Wanted: the insulating link between the earthed drive and the live contact of a 12 kV breaker pole. Heights count from its lower end.

- Below: an earthed steel spring cup, 50 mm across, from 0 to 46 mm.
- Above: a live steel stud, 22 mm across, from 68 to 121 mm. Both have grooves and flats to grip by.
- Force: 2,400 N of push when closed, and a sharp pull at each of 10,000 openings.
- Voltage: 42 kV for a minute, 75 kV impulse. The air is dusty and sometimes damp, so allow 20 mm of surface path per kV, 240 mm in all.
- Room: a hollow at least 81 mm across. The rod rises by 11 mm in it.
- A conductor crosses the hollow at 128 mm, with a 33 mm opening for the rod's upper end.
- 6,000 a year.

A smooth rod between these ends would offer little more than its 120 mm length as surface path, half of what dust and damp call for. Five sheds, 72 mm across and 13 mm apart, lengthen it: each pitch has about 40 mm of surface, and the whole path comes to over 250 mm. In the 81 mm hollow they keep 4.5 mm of air.

I cast the rod in epoxy, gelled under pressure in a closed mould round both steel ends. The resin fills their grooves and flats, so neither pulls out or turns, and no air gap is left in which discharges could start.

Between cup and stud lie 22 mm of solid resin, 3.4 kV/mm at 75 kV. The 38 mm core leaves 8 mm round the stud, and the 62 mm foot 6 mm round the cup. Under the stud's end the push is 2,400/380 = 6 MPa.

At the top the rod narrows to 30 mm, because it rises 3 mm into the conductor's 33 mm opening.

The model, in OpenSCAD:

```openscad
// Insulating rod. Heights count from the underside of the breaker's floor: the rod's lower end lies at z = 84.

$fn = 96;
eps = 0.01;

LOWER_Z = 237;
TERMINAL_FLAT = 15;
LINK_Z = LOWER_Z - TERMINAL_FLAT;  // underside of the lower terminal
PACK_T = 5;
FOIL_T = 2 * PACK_T;  // the conductor that crosses the hollow: two packs of copper foil, one inside the other
FOIL_R = 14;
STEM_Z = LINK_Z + 2 * FOIL_R + FOIL_T;  // end of the open moving stem
// Washers between the conductor and the nut that takes the stud: outside, bore, thickness
PRESSURE_WASHER = [30, 13, 6];
STEM_WASHER = [29, 13, 3];
STEM_NUT_L = 36;
STEM_NUT_Z = STEM_Z - FOIL_T - PRESSURE_WASHER[2] - STEM_WASHER[2];
ROD_Z = [84, 204];
ROD_CORE = 38;
ROD_SKIRT = 62;
ROD_NECK = 30;  // the neck rises into the conductor's opening
SHED_D = 72;
SHED_Z = 140;
SHED_PITCH = 13;
SHEDS = 5;
STUD_D = 22;
STUD_Z = 152;
STUD_TOP = STEM_NUT_Z - STEM_NUT_L;
STUD_GROOVE = [17, 162, 10];  // root diameter, z, width
STUD_FLATS = [19, 178, 12];  // across, z, length
SPRING_CUP_D = 50;
SPRING_CUP_Z = [ROD_Z[0], 130];
SPRING_CUP_GROOVE = [47, 110, 6];
SPRING_CUP_FLATS = [46, SPRING_CUP_Z[0], 22];
ARC_STEP = 10;  // degrees per facet of a rounding

function polar(radius, angle, centre = [0, 0]) = centre + radius * [cos(angle), sin(angle)];

function heading(a, b) = atan2(b[1] - a[1], b[0] - a[0]);

// Direction of the normal to the line that touches two rounds
function way(from, to) =
    let (lean = (from[1] - to[1]) / norm(to[0] - from[0]))
    heading(from[0], to[0]) - 90 + (abs(lean) > 1 - 1e-9 ? 90 * sign(lean) : asin(lean));

// Points of an arc that turns counterclockwise for a positive radius, clockwise for a negative one
function arc(centre, radius, start, end) =
    let (full = 360 * sign(radius),
         turn = (end - start) - full * floor((end - start) / full),
         n = ceil(abs(turn) / ARC_STEP))
    [for (i = [0:n]) polar(radius, start + turn * i / n, centre)];

// A face of straight lines and arcs, led anticlockwise round [centre, radius] pairs: 0 is a corner, negative a hollow.
module outline(rounds) {
    n = len(rounds);
    ways = [for (k = [0:n - 1]) way(rounds[k], rounds[(k + 1) % n])];
    polygon([for (k = [0:n - 1])
        each rounds[k][1] == 0
            ? [rounds[k][0]]
            : arc(rounds[k][0], rounds[k][1], ways[(k + n - 1) % n], ways[k])]);
}

// A groove round the z axis, from z on.
module groove(size) {
    root = size[0];
    rotate_extrude()
        translate([root / 2, size[1]])
            square([1.5 * root, size[2]]);
}

// Cutters for flats toward +x and -x on a round piece, from z on.
module two_flats(size) {
    across = size[0];
    for (x = [-across, across])
        translate([x - across / 2, -across / 2, size[1]])
            cube([across, across, size[2]]);
}

module stud_outside() {
    difference() {
        rotate_extrude()
            outline([[[0, STUD_Z], 0], [[STUD_D / 2 - 5, STUD_Z + 5], 5],
                     [[STUD_D / 2, STUD_TOP], 0], [[0, STUD_TOP], 0]]);
        groove(STUD_GROOVE);
        two_flats(STUD_FLATS);  // the epoxy turns it by these
    }
}

module spring_cup_outside() {
    difference() {
        rotate_extrude()
            outline([[[0, SPRING_CUP_Z[0] - eps], 0], [[SPRING_CUP_D / 2, SPRING_CUP_Z[0] - eps], 0],
                     [[SPRING_CUP_D / 2 - 6, SPRING_CUP_Z[1] - 6], 6], [[0, SPRING_CUP_Z[1]], 0]]);
        groove(SPRING_CUP_GROOVE);
        two_flats(SPRING_CUP_FLATS + [0, -2 * eps, 2 * eps]);  // they key it in the epoxy
    }
}

tip = SHED_D / 2;

// Each shed's rounded tip and the hollow above it; the last hollow leads into the neck
sheds = [for (k = [0:SHEDS - 1])
    let (z = SHED_Z + k * SHED_PITCH,
         core = (k < SHEDS - 1 ? ROD_CORE : ROD_NECK) / 2)
    each [[[tip - 2, z], 2], [[core + 3.5, z + SHED_PITCH / 2], -3.5]]];

difference() {
    rotate_extrude()
        outline(concat(
            [[[0, ROD_Z[0]], 0],
             [[ROD_SKIRT / 2 - 2, ROD_Z[0] + 2], 2],
             [[ROD_SKIRT / 2 + 2, SHED_Z - 4.5], -2]],
            sheds,
            [[[ROD_NECK / 2 - 1, ROD_Z[1] - 1], 1],
             [[0, ROD_Z[1]], 0]]));
    stud_outside();
    spring_cup_outside();
}
```
